This part closes the inboard side of a driven wheel's hub and turns with the wheel. Distances run inboard from the mouth of the wheel's drum.

- The drum has a 136 mm bore at its mouth.
- It holds the outer ring of a 60 x 78 x 10 bearing, from 42 to 52 mm, and a 60 x 72 x 7 shaft seal, from 52 to 59 mm.
- A still motor can, 118 mm across, reaches to 41 mm, and the heads of its eight M4 screws, on a 109 mm circle, to 45 mm. A fixed plate stands at 60 mm.
- A tyre-retaining ring fits round it with a 152 mm bore, and bears on it at 4 mm with a lip of 134.4 mm bore. Its six M4 screws pass through on a 144 mm circle, at 30 degrees and every 60 degrees on.
- The tyre, with a 152.4 mm seat, must slide off over it while the hub stays shut.
- The bearing carries 0.45 kN standing; allow three times that in ruts.
- Mud and water must stay out.
- 180 a year.

The cover is a deep cup with a stepped bore, which would waste most of a billet. At 180 a year a sand-casting pattern pays and a die does not, so it is cast in A356.

The drum wall is about 4 mm thick and drafted by 1 degree. It leaves 2 mm round the still can. The end wall is 5 mm, with 6 mm of metal round the bearing.

The outer ring turns under a standing load, so its seat is 77.95 mm and tight. That seat, the seal bore and the 135.94 mm spigot are turned in one chucking, which keeps the seal's lip true to the axle. A groove in the spigot, 2.8 mm wide, takes a 2 mm O-ring.

The flange is 4 mm thick and 151.9 mm across, so the tyre passes. Three M3 screws between the six M4 holes hold the cover by themselves when the retaining ring is off.

The part in build123d (millimetres):

```python
"""Hub cover. z runs outboard from the tyre's middle plane; the mouth of the wheel's drum is at z = -44."""

import math
from functools import cache
from build123d import *

SEAT_Z = 44
SHELL_BORE_R = 68
INNER_BEARING_Z = -96
SEAL_Z = -103
INNER_SEAT_R = 77.95 / 2
SEAL_R = 36
COVER_Z = -48
COVER_R = 76
COVER_SCREW_R = 72
ORING_Z = -40
GROOVE_R = 66.4
GROOVE_W = 2.8
CLEAR = {3: 3.4, 4: 4.5, 5: 5.5, 6: 6.6, 8: 9, 10: 11, 12: 13, 20: 21}
CUT = Mode.SUBTRACT


def polar(r, angle):
    return r * math.cos(math.radians(angle)), r * math.sin(math.radians(angle))


def ring_of(r, count, start=0):
    return [polar(r, start + 360 * k / count) for k in range(count)]


def flat(z):
    return Plane.XY.offset(z)


def outline(points):
    """A face through corners (u, v), or (u, v, radius) where they are rounded."""
    face = Face(Wire.make_polygon([p[:2] for p in points]))
    for p in points:
        if len(p) > 2 and p[2]:
            face = face.fillet_2d(p[2], [face.vertices().sort_by_distance(p[:2])[0]])
    return face


def rectangle(u0, u1, v0, v1, r=0):
    return [(u0, v0, r), (u1, v0, r), (u1, v1, r), (u0, v1, r)]


def rods(plane, centres, d, depth, mode=Mode.ADD):
    """Extrudes circles along the plane's normal."""
    extrude([plane * Pos(*c) * Face(Wire.make_circle(d / 2)) for c in centres], depth, dir=plane.z_dir, mode=mode)


def holes(plane, centres, d, depth):
    rods(plane, centres, d, depth, CUT)


def turned(profile, mode=Mode.ADD):
    """Revolves a half section (radius, z) about z."""
    revolve(Plane.XZ * outline(profile), Axis.Z, mode=mode)


RIM_SCREWS, COVER_SCREWS = ring_of(COVER_SCREW_R, 6, 30), ring_of(COVER_SCREW_R, 3)
BOSS_Z = INNER_BEARING_Z + 10
HUB_COVER = [(SEAL_R + 0.5, SEAL_Z), (44, SEAL_Z), (45, -96, 2), (65.2, -96, 6), (66.1, COVER_Z), (COVER_R - 0.05, COVER_Z), (COVER_R - 0.05, -SEAT_Z), (SHELL_BORE_R - 0.03, -SEAT_Z), (SHELL_BORE_R - 0.03, -36.5),
             (SHELL_BORE_R - 0.5, -36), (62, -36), (61, -91, 2), (45.2, -91, 2), (45, BOSS_Z), (39.5, BOSS_Z), (INNER_SEAT_R, BOSS_Z - 0.5), (INNER_SEAT_R, INNER_BEARING_Z), (SEAL_R - 0.01, INNER_BEARING_Z),
             (SEAL_R - 0.01, SEAL_Z + 0.5)]


@cache
def make_hub_cover():
    with BuildPart() as cover:
        turned(HUB_COVER)
        turned(rectangle(GROOVE_R, 70, ORING_Z - GROOVE_W / 2, ORING_Z + GROOVE_W / 2), CUT)  # O-ring groove
        holes(flat(-SEAT_Z), RIM_SCREWS, CLEAR[4], COVER_Z + SEAT_Z)
        holes(flat(-SEAT_Z), COVER_SCREWS, CLEAR[3], COVER_Z + SEAT_Z)
    return cover.part


result = make_hub_cover()
```
